The round core of a cat ball must hang the right way up, so it needs weight low down. Two equal pieces lie face to face across the axle. Looking along the axle, with its centre as datum and y up:

- Weight: at least 7 g each, as low as possible.
- Together they have 8.2 mm of length along the axle, in a cavity of 18.6 mm radius.
- Motor: 12 mm wide and 10 high, centred at (0, -7.6). No knock may reach it.
- Two pillars, 4.2 mm thick, stand at (±9.7, 0).
- Two posts of the housing, up to 4.3 mm wide, start with round ends centred 16.6 mm out, at 215 and 325 degrees, and run to the wall. They must locate the pieces.
- Three ribs, at 194, 270 and 346 degrees, support them from 15 mm out.
- Indoor air, some damp.
- 600,000 a year.

Steel gives the weight cheaply, and a flat blank needs only one press stroke. Each piece is 4 mm mild steel, so two fill 8 of the 8.2 mm. Ordinary hot-rolled sheet may be 0.2 mm over, and two such pieces, at 8.4 mm, wouldn't go in. So the steel is ordered as cold-rolled strip, 4.05 mm thick at most: with 0.01 mm of zinc on each face, two make 8.14 mm. After blanking they are tumbled and zinc plated against rust.

The outline fills the low part of the cavity, with a rim of 18.4 mm radius and a flat top at y -2.6, which clears the pillars. A notch passes the motor with 0.8 mm at its sides and underneath. The area is about 255 mm², so each piece weighs 255 x 4 x 0.00785 = 8 g, centred about 10 mm below the axle.

Two slots, 4.4 mm wide, open at the rim and fit closely on the posts. They take a knock before the gap at the motor closes.

The narrowest strip lies between the notch's lower corners and the rim. A corner radius of 2 mm keeps it at 4 mm, as wide as the plate is thick, so the punch doesn't distort it. The slots' mouths are rounded by 1.2 mm.

The model, in build123d:

```python
"""Ballast."""

import math
from build123d import *

FIT = 0.2  # play of the slots on the housing's posts
POST_R, POST_ANGLES = 16.6, (90, 215, 325)  # the lower two pass through the ballast and key it
POST_D = 4.2
MOTOR_AT = (0, -7.6)
MOTOR_D = 12
MOTOR_FLATS = 10
MOTOR_CLEAR = 0.8
BALLAST_R = 18.4
BALLAST_T = 4
BALLAST_CORNER = 2
BALLAST_TOP = -2.6
KEYWAY_CORNER = 1.2


def polar(r, angle, about=(0, 0)):
    return about[0] + r * math.cos(math.radians(angle)), about[1] + r * math.sin(math.radians(angle))


def bearing(a, b):
    return math.degrees(math.atan2(b[1] - a[1], b[0] - a[0]))


def leg(hypotenuse, other):
    return math.sqrt(hypotenuse**2 - other**2)


POSTS = [polar(POST_R, a) for a in POST_ANGLES]
BALLAST_NOTCH = (MOTOR_D / 2 + MOTOR_CLEAR, MOTOR_AT[1] - MOTOR_FLATS / 2 - MOTOR_CLEAR)  # a knock goes to the case's posts, not to the motor
BALLAST_EAR = (leg(BALLAST_R - BALLAST_CORNER, BALLAST_TOP - BALLAST_CORNER), BALLAST_TOP - BALLAST_CORNER)


def post_slots(width, r=POST_R, angles=POST_ANGLES):
    """Slots whose round inner ends are centred at r, and which run out past the rim."""
    with BuildSketch() as s:
        for angle in angles:
            SlotCenterPoint(polar(r + 4, angle), polar(r, angle), width)
    return s.sketch


def ballast_outline():
    r, notch, ear = BALLAST_CORNER, BALLAST_NOTCH, BALLAST_EAR
    rim = polar(BALLAST_R, bearing((0, 0), ear))
    with BuildSketch() as s:
        with BuildLine():
            FilletPolyline((0, notch[1]), notch, (notch[0], BALLAST_TOP), (ear[0], BALLAST_TOP), radius=r)
            RadiusArc((ear[0], BALLAST_TOP), rim, r)
            RadiusArc(rim, (0, -BALLAST_R), BALLAST_R)
            mirror(about=Plane.YZ)
        make_face()
        add(post_slots(POST_D + FIT), mode=Mode.SUBTRACT)  # keyways for the case's posts
        fillet([v for v in s.vertices() if min(math.dist((v.X, v.Y), at) for at in POSTS) < POST_D / 2 + 1 and math.hypot(v.X, v.Y) > BALLAST_R - 0.01], KEYWAY_CORNER)
    return s.sketch


with BuildPart() as p:
    extrude(ballast_outline(), BALLAST_T, dir=(0, 0, 1))

result = p.part
```
